In each arm of a toy drone a small motor lies flat and drives an upright rotor through a crown gear. This part is the motor's gear; 200,000 are needed a year.

Distances run along the motor's axis from the rotor's axis.
- Motor shaft: plain, 1.0 mm, free from 9.1 to 4.6 mm.
- Crown gear: 45 teeth, module 0.3, 20° pressure angle, teeth from 6.45 to 7.35 mm. Tooth tips lie 1.45 mm under the motor's axis and the tooth floor 2.19 mm under it. Its rim ends at 7.5 mm.
- Reduction: about 4.1 to 1.
- Torque: 1.2 mN·m at most in flight, near 30,000 rpm. The motor runs free at 39,000 rpm, so a rotor blocked in a crash brings 1.2 / (1 - 30 / 39), about 5.2 mN·m.
- It runs dry, in dusty air, and must not slip on the shaft.

45 / 4.1 gives 11 teeth. So few would be weak at the root, so I shift the profile outward by 0.3 of the module. The tips are then 4.08 mm across and clear the crown's tooth floor by 0.15 mm.

Acetal runs dry and moulds teeth this small. Peak tooth force in flight is 1.2 / 1.65 = 0.73 N. On the crown's 0.9 mm face that is 0.73 / (0.9 x 0.3 x 0.3), about 9 MPa. A blocked rotor brings 5.2 / 1.65 = 3.15 N and about 39 MPa, still under acetal's yield near 60 MPa.

The teeth are 2.5 mm long and overlap the crown's face at both ends, so the motor's exact place along its axis doesn't matter. The bore is 0.04 mm under the shaft. A collar 0.7 mm long and 4.2 mm across hoops the press fit and takes the mould's gate, away from the teeth. It sits outside the crown's rim. Whether the grip lasts as the acetal relaxes is to be tested, at the blocked rotor's 5.2 mN·m.

The part in CadQuery (millimetres):

```python
"""Pinion. z = 0 is the collar's end, 8.7 mm from the rotor's axis; z runs toward that axis."""

import math
import cadquery as cq

DRAFT = 0.6
MOTOR_SHAFT = 1.0
MODULE = 0.3
PINION_TEETH = 11
SHIFT = 0.3
PRESSURE = 20
PINION_L = 3.2
PINION_COLLAR = 0.7
PINION_PRESS = 0.04


def tan(degrees):
    return math.tan(math.radians(degrees))


def polar(r, degrees):
    return r * math.cos(math.radians(degrees)), r * math.sin(math.radians(degrees))


PINION_R = MODULE * PINION_TEETH / 2
PINION_TIP, PINION_ROOT = PINION_R + MODULE * (1 + SHIFT), PINION_R - MODULE * (1.25 - SHIFT)
PINION_BASE = polar(PINION_R, PRESSURE)[0]


def tooth_angle(r):
    """Half of a pinion tooth at that radius, in radians."""
    involute = lambda a: math.tan(a) - a
    return (math.pi / 2 + 2 * SHIFT * tan(PRESSURE)) / PINION_TEETH + involute(math.radians(PRESSURE)) - involute(math.acos(min(PINION_BASE / r, 1)))


flank = [polar(r, math.degrees(tooth_angle(r))) for r in (PINION_BASE + (PINION_TIP - PINION_BASE) * k / 4 for k in range(5))]
other_flank = [(x, -y) for x, y in reversed(flank)]
foot = polar(PINION_ROOT - 0.1, math.degrees(tooth_angle(PINION_BASE)))
tooth = (
    cq.Workplane("XY", origin=(0, 0, PINION_COLLAR))
    .moveTo(PINION_ROOT - 0.2, 0)
    .lineTo(*foot)
    .lineTo(*flank[0])
    .spline(flank[1:], includeCurrent=True)
    .threePointArc((PINION_TIP, 0), other_flank[0])
    .spline(other_flank[1:], includeCurrent=True)
    .lineTo(foot[0], -foot[1])
    .close()
    .extrude(PINION_L - PINION_COLLAR)
)

part = cq.Workplane("XY", origin=(0, 0, PINION_COLLAR)).circle(PINION_ROOT).extrude(PINION_L - PINION_COLLAR)
for k in range(PINION_TEETH):
    part = part.union(tooth.rotate((0, 0, 0), (0, 0, 1), k * 360 / PINION_TEETH))

# takes the gate, and hoops the press fit
collar = cq.Workplane("XY").circle(PINION_TIP + 0.05).extrude(PINION_COLLAR, taper=DRAFT)
bore = MOTOR_SHAFT - PINION_PRESS
result = (
    part.union(collar)
    .faces("<Z")
    .workplane(origin=(0, 0, 0))
    .cskHole(bore, bore + 2 * 0.2, 90)
)
```
